Each end of a slide's carriage needs a cap that presses an oiled felt plug, 6 mm thick and 10 mm long, against the guide shaft to wipe off dust. With x = 0 on the carriage's end face, y = 0 at mid-width and z = 0 at the rail's base, the 8 mm shaft runs along x at y 25, z 47.5, and the felt should be squeezed by 1.5 mm. The carriage offers one M4 thread at y 41.5, z 63. Its plate spans z 54.5 to 70 and ends at y 58.5; below the plate there is free room 4.2 mm inward, as far as the carriage's side skirt, which hangs down to z 38 and has four fine grooves along its outside, 3.5 mm apart from z 41.5 up. A belt clamp fills the middle out to y 24.5, and the cap may stand out 9 mm at most. This hand of cap is used twice per slide, 1,600 a year.

With a single screw the cap could turn, so it gets a step: a 4 mm tongue reaches under the carriage plate with 0.2 mm of play. The tongue also makes the cap 10 mm thick at the shaft's height, which leaves 2 mm of wall on both sides of the 6 mm felt hole, and 1.8 mm where one of the fine grooves in the outer face, cut to match the skirt's, passes it. Above the step it is 6 mm thick.

The felt lies across the shaft in a blind hole that ends at y 37.5. Ten millimetres of felt then reach to y 27.5, and the shaft's crown at 29 squeezes it by 1.5. A hollow of 8 mm radius keeps the metal 1.5 mm off the crown.

The M4 head sinks 4 mm, flush with the face, over 2 mm of metal. The cap's top stays 0.3 mm under the table so that it never lifts a customer's plate. Loads are slight; I mill it from 6061 flat bar and anodise it black.

The model, in CadQuery:

```python
"""End cap left."""

import cadquery as cq

CLEARANCE = {3: 3.4, 4: 4.5, 5: 5.5, 6: 6.6}  # ISO 273, medium
GUIDE_D, GUIDE_Y, GUIDE_Z = 8, 25, 47.5
TABLE_W = 117
TABLE_EDGE = 0.8
WING_Z = 54.5
SKIRT_Z = 38
FLUTE_ZS, FLUTE_W, FLUTE_DEEP = [41.5 + 3.5 * k for k in range(4)], 0.8, 0.3
CAP_T, CAP_TONGUE, CAP_Y, CAP_Z, CAP_PLAY, CAP_EDGE = 6, 4, 28.5, 69.7, 0.2, 0.5
CAP_SCREW_Y = 41.5
END_SCREW_Z = 63
CAP_BORE_D, CAP_BORE_DEEP = 7.5, 4
SCOOP_R, SCOOP_DEEP = 8, 2
FELT_D, FELT_L, FELT_SQUEEZE = 6, 10, 1.5  # the carriage's rollers run on the shaft 2 mm above and below its crown; the felt wraps it past both lines
FELT_X, FELT_Y = (CAP_T - CAP_TONGUE) / 2, GUIDE_Y + GUIDE_D / 2 - FELT_SQUEEZE


def flutes(face):
    """The four fine grooves, upward on a face at u = face."""
    return [p for z in FLUTE_ZS for p in ((face, z - FLUTE_W / 2), (face - FLUTE_DEEP, z), (face, z + FLUTE_W / 2))]


def cap_section():
    step = WING_Z - CAP_PLAY
    return [(-CAP_TONGUE, SKIRT_Z), (CAP_T, SKIRT_Z), *flutes(CAP_T), (CAP_T, CAP_Z - CAP_EDGE), (CAP_T - CAP_EDGE, CAP_Z), (0, CAP_Z), (0, step), (-CAP_TONGUE, step)]


cap = (
    cq.Workplane("XZ", origin=(0, CAP_Y, 0))
    .polyline(cap_section())
    .close()
    .extrude(CAP_Y - TABLE_W / 2)
)

# clears the guide shaft
scoop = (
    cq.Workplane("YZ")
    .center(CAP_Y + SCOOP_DEEP - SCOOP_R, GUIDE_Z)
    .circle(SCOOP_R)
    .extrude(CAP_T, both=True)
)
# the top edges are chamfered like the table's
edges = (
    cq.Workplane("YZ")
    .pushPoints([(CAP_Y, CAP_Z), (TABLE_W / 2, CAP_Z)])
    .polygon(4, 2 * TABLE_EDGE)
    .extrude(CAP_T, both=True)
)
cap = cap.cut(scoop).cut(edges)

cap = (
    cap.copyWorkplane(cq.Workplane("YZ", origin=(CAP_T, 0, 0)))
    .pushPoints([(CAP_SCREW_Y, END_SCREW_Z)])
    .cboreHole(CLEARANCE[4], CAP_BORE_D, CAP_BORE_DEEP, depth=CAP_T)
)

felt = (
    cq.Workplane("XZ", origin=(FELT_X, FELT_Y, GUIDE_Z))
    .circle(FELT_D / 2)
    .extrude(-FELT_L)
)
result = cap.cut(felt)
```
